An autopilot's motion sensors must be kept from the shake of a drone's lift rotors, which turn at 70 Hz in hover. Design the tray that carries it. The autopilot is a box 66 × 44 mm and 24 high, weighs 75 g and sits flat on top, held by adhesive foam tape.

The tray stands on four soft gel mounts, each of 0.6 N/mm with an M3 thread in its top. From the tray's centre they form a rectangle of 88 × 48 mm, the long side along the autopilot's. Autopilot and tray together should swing well under half the rotor speed. Plugs enter the box on all sides, so nothing may stand up around it. It lives inside a ventilated fuselage. We build 100 a year.

Four mounts give 2.4 N/mm in all. With a tray of about 29 g the moving mass is 104 g, which swings at √(2,400 / 0.104) / 2π = 24 Hz, about a third of the rotors' 70. A much lighter tray would raise that, so there is no point in shaving it thin.

A flat plate of 2 mm 6061-T6, laser-cut, is enough. It leaves the autopilot's sides open for its plugs and needs no tooling. It measures 100 × 62 mm, which puts 6 and 7 mm from the mounts' hole centres to the edges. The holes are 3.4 mm for M3, and the screw heads stand about 8 mm clear of the box's ends. Two 22 mm holes lie under the autopilot, leaving the rest of its footprint for the tape. The corners are rounded to 6 mm, and the plate is tumbled and anodised.

The model, in build123d:

```python
"""Autopilot tray."""

from build123d import *

CLEAR = {2: 2.4, 3: 3.4, 4: 4.5, 5: 5.5, 6: 6.6}  # ISO 273 clearance holes
TRAY = (100, 62, 2)
TRAY_HOLES = (88, 48)


def corners(across, along):
    return [(i * across / 2, j * along / 2) for i in (1, -1) for j in (-1, 1)]


CUT = Mode.SUBTRACT


def holes(d, at):
    with Locations(*at):
        Circle(d / 2, mode=CUT)


def plate(sketch, thick):
    with BuildPart() as part:
        extrude(sketch, thick, dir=(0, 0, 1))
    return part.part


with BuildSketch() as face:
    RectangleRounded(*TRAY[:2], 6)
    holes(CLEAR[3], corners(*TRAY_HOLES))
    holes(22, [(-16, 0), (16, 0)])

result = plate(face.sketch, TRAY[2])
```
